- Purpose: to set the height of the lower feed carriage by hand, 5 up and 20 down from its working place, at 4 mm a turn.
- Datum: the top face of the feed stand's roof, which has a 32 hole.
- Below it, the carriage's Tr20 x 4 nut fills 560 to 602 when at its working place. The bore over the nut is 24.
- On it stands a boss 55 high with a 17.05 bore and a thrust bearing 17 x 30 x 9 in each end. A washer of 17 bore, 3 thick, supports the lower bearing. Two thin M16 x 1.5 nuts, 8 high each, close the top. A thumb screw grips the journal at 38.
- The handwheel's hub stands at 211, clear above a neighbouring wheel. It has a 12 bore, 24 length, a 4 x 4 x 16 key and an M10 dome nut.
- Load: the pinch pulls the carriage down with 1,500 N, besides its weight.
- The upper end stands in the open, near coolant. Yearly need: 40.

The screw hangs from the roof and is pulled, so it cannot buckle in spite of its 877 mm length. It is turned from 20 mm bright bar in 303 stainless, which cuts freely and needs no coating near coolant. Between thread and journal, 525 mm of the bar stay as drawn.

The Tr20 x 4 thread runs from 535 to 630 below the roof. Over the whole travel the nut uses 555 to 622, so it never reaches either end.

The 20 mm bar ends in a shoulder 3 below the roof, which carries the support washer. From there a 16.98 journal runs through the boss to the M16 thread. The two lock nuts take the pull, and the shoulder takes any push.

The weakest loaded section is the 13.7 groove under the M16 thread: the pinch puts 1,500 N / 147 mm² = 10 MPa on it. Above the nuts, a 14 mm stem leads up to the handwheel's keyed 12 mm seat.

The model, in CadQuery:

```python
"""Lower grip screw."""

import cadquery as cq

SLIP = 0.02
UNDERCUT = 0.6
SMALL_KEY_Z = 12
STAND_TOP = 1285
GRIP_WHEELS_Z = (1360, 1496)
GRIP_SCREWS_Z = (945, 655)
BOSS_H = 55
BOSS_BEARING = (17, 30, 9)
SUPPORT_T = 3


def flank(start, steps, edge):
    """The corners (radius, z) of steps (diameter, up to z); edges are chamfered by edge, or by a step's third number."""
    sizes, corners = [0] + [s[0] for s in steps] + [0], []
    for (d, to, *own), before, after in zip(steps, sizes, sizes[2:]):
        first, last = (max(0, min(own[0] if own else edge, (d - other) / 2)) for other in (before, after))
        corners += [(d / 2 - first, start), (d / 2, start + first), (d / 2, to - last), (d / 2 - last, to)]
        start = to
    return list(dict.fromkeys((round(r, 6), round(z, 6)) for r, z in corners))


def stepped(start, steps, edge=0):
    """A shaft along z from start, through steps (diameter, up to z)."""
    corners = [(0, start), *flank(start, steps, edge), (0, steps[-1][1])]
    return cq.Workplane("XZ").polyline(corners).close().revolve(360, (0, 0), (0, 1))


def keyseat(d, width, depth, middle, length):
    """A round-ended seat on the +y side of a shaft along z."""
    return (
        cq.Workplane("XZ", origin=(0, d / 2 - depth, middle))
        .slot2D(length, width, 90)
        .extrude(-(d / 2 + depth))
    )


tip = GRIP_SCREWS_Z[1] - STAND_TOP
seat = GRIP_WHEELS_Z[1] - STAND_TOP

run_out = tip + 95
nuts, stem = BOSS_H, BOSS_H + 18
end, top = seat + 26, seat + 36
journal = BOSS_BEARING[0] - SLIP

shaft = stepped(
    tip,
    [
        (20, run_out, 2),
        (15.5, run_out + 7),
        (20, -SUPPORT_T, 0.2),
        (journal - UNDERCUT, 2 - SUPPORT_T),
        (journal, nuts - 3),
        (13.7, nuts),
        (16, stem, 1),
        (14, seat, 0.2),
        (12 - SLIP, end - 3),
        (7.7, end),
        (10, top, 1),
    ],
    edge=0.5,
)

result = shaft.cut(keyseat(12, 4, 2.5, seat + SMALL_KEY_Z, 16))
```
